Close the underside of a mini servo with a cover that also keeps its motor and circuit board in place. Measured from the plan's centre and from the plane on which the servo stands, the case above is 35.25 × 14.75 mm at z 2.3, with inner side walls 13.05 apart; four 1.6 mm screws at x ±15.95, y ±5.7 have heads 2.4 across and 1.45 high that end at z 0; the 12 mm motor ends at z 2.0 at x 9.9; and the board, 16.8 × 12.6 at x −5.7, has its underside at z 4.5 and is pressed up by a foam pad of 7 × 3 × 2 at x −5. At x −17.2 the case's end wall has a notch for the lead, 5.2 wide, 3.3 high and open at z 2.3; the cover closes it and squeezes its rubber grommet, whose neck is 3.75 high when free. It must resist dripping water and knocks, and 50,000 are needed a year.

The cover is a flat plate, 1.3 mm thick, injection moulded in PA6-GF30 with lips, posts and ribs on its inner face. Steps for the screw heads are only 0.45 mm deep, which leaves 0.85 mm under each head; sinking the heads fully would leave no plate.

A 12.2 mm recess takes the motor's end. Its floor lies 0.1 mm below the motor, so the motor cannot drop out of its seat even if other fixing fails.

Two ribs end at z 3.1 and squeeze the foam from 2 to 1.4 mm, which presses the board upwards. Four posts stop 0.2 mm short of the board and catch it in a knock. Lips, 0.8 mm thick and 0.9 high, fit inside the case walls with 0.1 mm play a side; they locate the cover and make the path for water longer. They run only 20 mm along each side, from the screw bosses to the motor; elsewhere the flat seam, and the grommet at the lead, must keep drips out alone. A drip test on the first closed cases must still show that they do.

CAD program (CadQuery, mm):

```python
"""Bottom cover."""

import math
import cadquery as cq

LENGTH, WIDTH, CORNER_R = 35.5, 15, 1.5
DRAFT = 0.5
WALL, FLOOR = 0.85, 0.9  # the case's wall at the seam, and this cover's floor under the motor
Z_UNDERSIDE, Z_LOW_SEAM, Z_SEAM = 1, 2.3, 16.5
SEAM_PLAY = 0.1
LIP = 0.8
LIP_H = 0.9
RIB = 1
SCREW_X = 15.95
SCREW_Y = 5.7
HEAD_D = 2.4
HEAD_H = 1.45
SCREW_HOLE_D = 1.75
BOSS_R = 1.7
NOTCH_X, NOTCH_Y = 14.65, 4.4  # the bottom cover steps back round each screw head
EDGE_R = 0.3
FINE_R = 0.15
# Gears: module, count, shift
MOTOR_PINION, FIRST_WHEEL = (0.3, 9, 0.45), (0.3, 40, -0.45)
THIRD_PINION, OUTPUT_WHEEL = (0.55, 9, 0.05), (0.55, 22, 0)
GAP = 0.2  # between mouldings that pass each other


def centres(pinion, wheel):
    module, pinion_count, pinion_shift = pinion
    _, wheel_count, wheel_shift = wheel
    return round(module * ((pinion_count + wheel_count) / 2 + pinion_shift + wheel_shift), 2)


OUTPUT_X = -6
MIDDLE_X = OUTPUT_X + centres(THIRD_PINION, OUTPUT_WHEEL)
MOTOR_X = MIDDLE_X + centres(MOTOR_PINION, FIRST_WHEEL)
MOTOR_D = 12
BOARD_X = -5.7
Z_BOARD = 4.5
POST_PITCH, POST_L = 13.4, 1
PAD_L = 7
PAD_W = 3
PAD_T = 2
PAD_X = -5
Z_PAD = Z_BOARD - 0.7 * PAD_T  # squeezed by 30%
TAPER = math.tan(math.radians(DRAFT))
FOOT_INSET = (Z_SEAM - Z_LOW_SEAM) * TAPER  # the middle case narrows by this towards the bottom cover


def level(z, x=0):
    return cq.Workplane("XY", origin=(x, 0, z))


lip_y, lip_x = WIDTH / 2 - FOOT_INSET - WALL - SEAM_PLAY - LIP / 2, BOSS_R + SEAM_PLAY - SCREW_X
lip_end = MOTOR_X - MOTOR_D / 3

cover = (
    level(Z_UNDERSIDE)
    .rect(LENGTH - 2 * FOOT_INSET, WIDTH - 2 * FOOT_INSET)
    .extrude(Z_LOW_SEAM - Z_UNDERSIDE)
    .edges("|Z")
    .fillet(CORNER_R - FOOT_INSET)
)

# steps for the screw heads
notches = (
    level(Z_UNDERSIDE)
    .rarray(LENGTH, WIDTH, 2, 2)
    .rect(LENGTH - 2 * NOTCH_X, WIDTH - 2 * NOTCH_Y)
    .extrude(HEAD_H - Z_UNDERSIDE)
    .edges("|Z")
    .fillet(HEAD_D / 2)
)
cover = cover.cut(notches).faces("<Z").edges().fillet(EDGE_R)

# locating lips, from the screw bosses to the motor
lips = (
    level(Z_LOW_SEAM, (lip_x + lip_end) / 2)
    .rarray(1, 2 * lip_y, 1, 2)
    .rect(lip_end - lip_x, LIP)
    .extrude(LIP_H)
)
cover = cover.union(lips).faces(">Z").edges().chamfer(FINE_R)

# posts that back the board in a knock
posts = (
    level(Z_LOW_SEAM, BOARD_X)
    .rarray(POST_PITCH, 2 * lip_y, 2, 2)
    .rect(POST_L, LIP)
    .extrude(Z_BOARD - GAP - Z_LOW_SEAM)
)
cover = cover.union(posts)

# ribs under the foam pad
ribs = (
    level(Z_LOW_SEAM, PAD_X)
    .rarray(1, PAD_W - RIB, 1, 2)
    .slot2D(PAD_L, RIB)
    .extrude(Z_PAD - Z_LOW_SEAM)
)
cover = cover.union(ribs)

# The motor's end sits in this recess, whose floor keeps the nose in its pilot
seat_r = (MOTOR_D + GAP) / 2
seat = (
    cq.Workplane("XZ", origin=(MOTOR_X, 0, 0))
    .polyline([
        (0, Z_LOW_SEAM),
        (seat_r + FINE_R, Z_LOW_SEAM),
        (seat_r, Z_LOW_SEAM - FINE_R),
        (seat_r, Z_UNDERSIDE + FLOOR),
        (0, Z_UNDERSIDE + FLOOR),
    ])
    .close()
    .revolve(360, (0, 0), (0, 1))
)
cover = cover.cut(seat)

screw_holes = (
    level(HEAD_H)
    .rarray(2 * SCREW_X, 2 * SCREW_Y, 2, 2)
    .circle(SCREW_HOLE_D / 2)
    .extrude(Z_LOW_SEAM - HEAD_H)
)
cover = cover.cut(screw_holes)

result = cover
```
